- Upright that carries a tilting bar, which in turn holds the idler of a 100 mm abrasive belt. Tilting the bar steers the belt.
- Datum: the face of the tensioner's moving plate, height 0. A 15 mm steel foot plate lies on it, and the upright stands on that.
- Bar: 35 wide, 20 thick, hung on a 10 mm cross pin at height 116. The idler's axle is screwed to it at height 91, with an M12 cap screw from behind.
- Load: the belt pulls the idler down with 380 N, 62 mm in front of the pin.
- The tilt must be set and locked from behind, at under 1° per turn.
- The idler's rear face is 2 mm in front of the bar.
- Grit and mist.
- Two per machine: 120 a year.

A length of steel channel already has the shape: two cheeks for the pin and a web behind for the adjusting screws. The section is 50 x 30 with 7 mm walls, so a 35 mm bar has 0.5 mm on each side. This isn't a common rolled size, so its supply must be confirmed. Rolled flanges also tend to taper inside, and the width can be off by more than the bar's 1 mm of play. Unless a channel with a true 36 mm inside can be had, the fork is milled from 50 x 30 flat bar. It is sawn to 125 mm and welded on its foot.

The pin's holes are reamed in line through both cheeks, because a skewed pin would bind the bar.

One M8 thread in the web sits at height 30, 86 mm below the pin. A turn of 1.25 mm tilts the bar by 1.25 / 86 = 0.83°. This screw also carries the belt's moment: 380 x 62 / 86 = 274 N. A second M8 at height 131, above the pin, locks the setting.

A 23 mm hole in the web lets the axle screw's 18 mm head through.

CAD program (OpenSCAD, mm):

```openscad
// Tracking fork.

$fn = 96;

CAP_HEAD_12 = 18;
YOKE_T = 15;
IDLER_REACH = 91;
FORK_W = 50;
FORK_D = 30;
FORK_WALL = 7;
FORK_TOP = 140;
BAR_T = 20;
BAR_GAP = 4;
PIVOT_D = 10;
PIVOT_Z = 116;
BAR_FRONT = FORK_WALL + BAR_GAP + BAR_T;
TRACKING_SCREWS = [30, 131];
eps = 0.01;

// A block between those faces.
module block(x0, x1, y0, y1, z0, z1) {
    translate([x0, y0, z0])
        cube([x1 - x0, y1 - y0, z1 - z0]);
}

// A hole through the back wall at height z.
module wall_hole(d, z) {
    translate([0, -eps, z])
        rotate([-90, 0, 0])
            cylinder(d = d, h = FORK_WALL + 2 * eps);
}

module fork() {
    difference() {
        block(-FORK_W / 2, FORK_W / 2, 0, FORK_D, YOKE_T, FORK_TOP);
        block(-FORK_W / 2 + FORK_WALL, FORK_W / 2 - FORK_WALL,
              FORK_WALL, FORK_D + eps, YOKE_T - eps, FORK_TOP + eps);

        // Pivot, through both arms
        translate([0, BAR_FRONT - BAR_T / 2, PIVOT_Z])
            rotate([0, 90, 0])
                cylinder(d = PIVOT_D, h = FORK_W + 2 * eps, center = true);

        // Bar axle
        wall_hole(CAP_HEAD_12 + 5, IDLER_REACH);

        // Tracking screws
        for (z = TRACKING_SCREWS)
            wall_hole(8, z);
    }
}

fork();
```
